Three identical reduction drives in a toy each need two intermediate gears, and one design has to serve both places, 300,000 a year. Each gear turns on a fixed 2 mm steel pin in an axial room of 7.9 to 8.0 mm; the second room starts 3.2 mm further from the motor's face than the first, which starts at 2.8. The first gear is driven by a 9-tooth motor pinion, 13.25 mm away, at up to 22,000 rpm, and drives the second at the same distance by 44:9. The second drives a 56-tooth wheel, 16.25 mm away and lying 9.4 to 13.6 mm from the motor's face. All teeth are module 0.5 at 20 degrees, pinions shifted out by 0.45 and wheels in by as much. A stalled drive puts about 26 N on the last mesh.

Both places ask for the same thing: a 44-tooth wheel driven from one side and a 9-tooth pinion driving on the other. I mould them as one piece in acetal, which runs on steel with little wear.

The wheel is 2.5 mm wide and the whole gear 7.6 mm long, which leaves 0.3 to 0.4 of end play. The pinion is 5.1 mm long and covers the full 4.2 mm of the last wheel. There 26 N gives a unit load of 26 / (4.2 x 0.5) = 12 MPa; even tripled for the tooth's form, that stays below acetal's strength of about 60.

Nine teeth would be badly undercut without the shift. It also raises the root, so that 0.78 mm of wall remains round the 2.14 mm bore. A ring 0.9 mm deep is cored out of the wheel's face to keep its thickness even and the teeth true.

The part in build123d (millimetres):

```python
"""Compound gear. The wheel's outer face lies on z = 0, and z runs away from the motor.
That face stands 3 mm from the motor's face in the first place and 6.2 mm in the second."""

import math
from build123d import *

MODULE, SHIFT, BACKLASH = 0.5, 0.45, 0.12
PINION_Z = 9
WHEEL_Z = 44
WHEEL_W = 2.5
COMPOUND_W = 7.6
RUN_BORE = 2.14


def sense(points):
    """1 if the polygon runs anticlockwise, else -1."""
    return 1 if sum(a[0] * b[1] - b[0] * a[1] for a, b in zip(points, points[1:] + points[:1])) > 0 else -1


def outline(points, radius=0):
    with BuildSketch() as sketch:
        Polygon(*[p[:2] for p in points[::sense(points)]], align=None)
        for u, v, sweep in [p for p in points if p[2:]]:
            fillet(sketch.vertices().sort_by_distance((u, v, 0))[0], abs(sweep))
        if radius:
            fillet(sketch.vertices(), radius)
    return sketch.sketch


def tan(angle):
    return math.tan(math.radians(angle))


def polar(radius, angle):
    return radius * math.cos(math.radians(angle)), radius * math.sin(math.radians(angle))


def turned(profile, at=(0, 0), on=Plane.XY):
    """A profile of (radius, height) revolved about the plane's normal."""
    with BuildPart() as feature:
        revolve(Plane.XZ * outline(profile), Axis.Z, clean=False)
    return feature.part.solid().moved(on.location * Pos(*at))


def seat(at, d, mouth, floor, on=Plane.XY, angle=0):
    """Bore for a pin or shaft, d across at its floor, with its lead-in. The angle is its draft; this gear's bore has none."""
    lead, r = math.copysign(0.3, floor - mouth), d / 2 + abs(floor - mouth) * tan(angle)
    return turned([(0, mouth), (r + 0.2, mouth), (r, mouth + lead), (d / 2, floor), (0, floor)], at, on)


def gear_outline(teeth):
    """Involute teeth, 20 degrees, one of them on +x. Pinions are shifted out and wheels in by as much."""
    shift = SHIFT if teeth == PINION_Z else -SHIFT
    pitch, pressure = MODULE * teeth / 2, math.radians(20)
    base, root, tip = pitch * math.cos(pressure), pitch + MODULE * (shift - 1.25), pitch + MODULE * (shift + (0.8 if teeth == PINION_Z else 1))
    thick = MODULE * (math.pi / 2 + 2 * shift * math.tan(pressure)) - BACKLASH / 2

    def half_angle(r):
        roll = math.acos(min(base / r, 1))
        return math.degrees(thick / (2 * pitch) + math.tan(pressure) - pressure - math.tan(roll) + roll)

    foot = base if base > root + 0.1 else root
    radii, edges = [foot, (foot + tip) / 2, tip], []
    for k in range(teeth):
        at, after = 360 * k / teeth, 360 * (k + 1) / teeth
        rising, falling = [[polar(r, at + way * half_angle(r)) for r in radii[::-way]] for way in (-1, 1)]
        gap = [falling[-1], polar(root, at + half_angle(root)), polar(root, after - half_angle(root)), polar(foot, after - half_angle(foot))]
        edges += [Edge.make_three_point_arc(*rising), Edge.make_line(rising[-1], falling[0]), Edge.make_three_point_arc(*falling)]
        edges += [Edge.make_line(a, b) for a, b in zip(gap, gap[1:]) if math.dist(a, b) > 0.01]
    return Face(Wire(edges))


def web(inner, outer, face, deep):
    """The ring that is cored out of a gear's face."""
    return turned([(inner, face), (inner + 0.2, face + deep), (outer - 0.2, face + deep), (outer, face)])


with BuildPart() as gear:
    extrude(gear_outline(WHEEL_Z), WHEEL_W, dir=(0, 0, 1))
    extrude(Pos(0, 0, WHEEL_W) * gear_outline(PINION_Z), COMPOUND_W - WHEEL_W, dir=(0, 0, 1))
    add(web(3.6, 8.8, WHEEL_W, -0.9), mode=Mode.SUBTRACT)
    add(seat((0, 0), RUN_BORE, 0, COMPOUND_W), mode=Mode.SUBTRACT)

result = gear.part
```
